Behind a round cover at the back of a delivery robot, staff find the main switch and the charging socket. This bracket presents both at the opening.

Datum: a point on the rear face of an upright 3 mm rail, on the opening's axis.
- Rail: two 3.4 mm holes on a level line, 51 mm to each side. Screws go in from the rail's front.
- Opening: 68 mm across. The closed cover reaches in to 66 mm from the rail.
- Switch: a snap-in rocker for a cut-out of 19.2 x 12.9 mm, with a 21 x 15 mm rim.
- Socket: 16 mm thread, 19 mm flange, reaching 14 mm behind its panel, with a nut there.
- Both must be usable through the opening, and their leads need room to bend behind.
- Load: 50 N from a thumb or plug.
- Room: 15 mm above and below the axis at the rail.
- 3,000 a year.

The switch and socket must stand well off the rail, so I fold a hat shape from one strip of 3 mm DC01, 28 mm wide. Its panel stands 47 mm from the rail. That leaves about 30 mm behind the socket for leads to bend, and over 10 mm between the rocker and the closed cover.

The two cut-outs are 30 mm apart. Over their rims the pair measures about 50 mm, which sits comfortably inside the 68 mm opening.

A plug pushed in with 50 N bends the panel most at the socket's hole, where only 11.8 mm of width remains: about 800 / 17.7 = 45 MPa, so the soft sheet is strong enough.

The feet turn outward and are tapped M3, since the screws come through the rail from its front. Everything is laser cut in the flat, then folded and zinc plated.

The part in CadQuery (millimetres):

```python
"""Service bracket. The origin is the datum on the rail's rear face; z points from there to the opening, and y points up."""

import cadquery as cq

PLATE = 3
SOCKET_BORE = 16.2
SERVICE_HEIGHT, SERVICE_HOLES, SERVICE_PITCH = 47, 102, 30

t = PLATE
end = SERVICE_HOLES / 2 + 8
inside, outside = 38 - t / 2, 38 + t / 2  # faces of the upright wall

# right half of the folded sheet; every bend has an inner radius of one thickness
half = (
    cq.Workplane("XZ")
    .moveTo(0, SERVICE_HEIGHT)
    .lineTo(outside - 2 * t, SERVICE_HEIGHT)
    .tangentArcPoint((outside, SERVICE_HEIGHT - 2 * t), relative=False)
    .lineTo(outside, 2 * t)
    .tangentArcPoint((outside + t, t), relative=False)
    .lineTo(end, t)
    .lineTo(end, 0)
    .lineTo(inside + 2 * t, 0)
    .tangentArcPoint((inside, 2 * t), relative=False)
    .lineTo(inside, SERVICE_HEIGHT - 2 * t)
    .tangentArcPoint((inside - t, SERVICE_HEIGHT - t), relative=False)
    .lineTo(0, SERVICE_HEIGHT - t)
    .close()
    .extrude(14, both=True)
)
part = half.mirror("YZ", union=True)

# rocker switch
part = part.cut(cq.Workplane("XY").moveTo(-SERVICE_PITCH / 2, 0).rect(19.2, 12.9).extrude(SERVICE_HEIGHT))
# GX16 socket
part = part.cut(cq.Workplane("XY").moveTo(SERVICE_PITCH / 2, 0).circle(SOCKET_BORE / 2).extrude(SERVICE_HEIGHT))
part = part.cut(cq.Workplane("XY").rarray(SERVICE_HOLES, 1, 2, 1).circle(3 / 2).extrude(t))

result = part
```
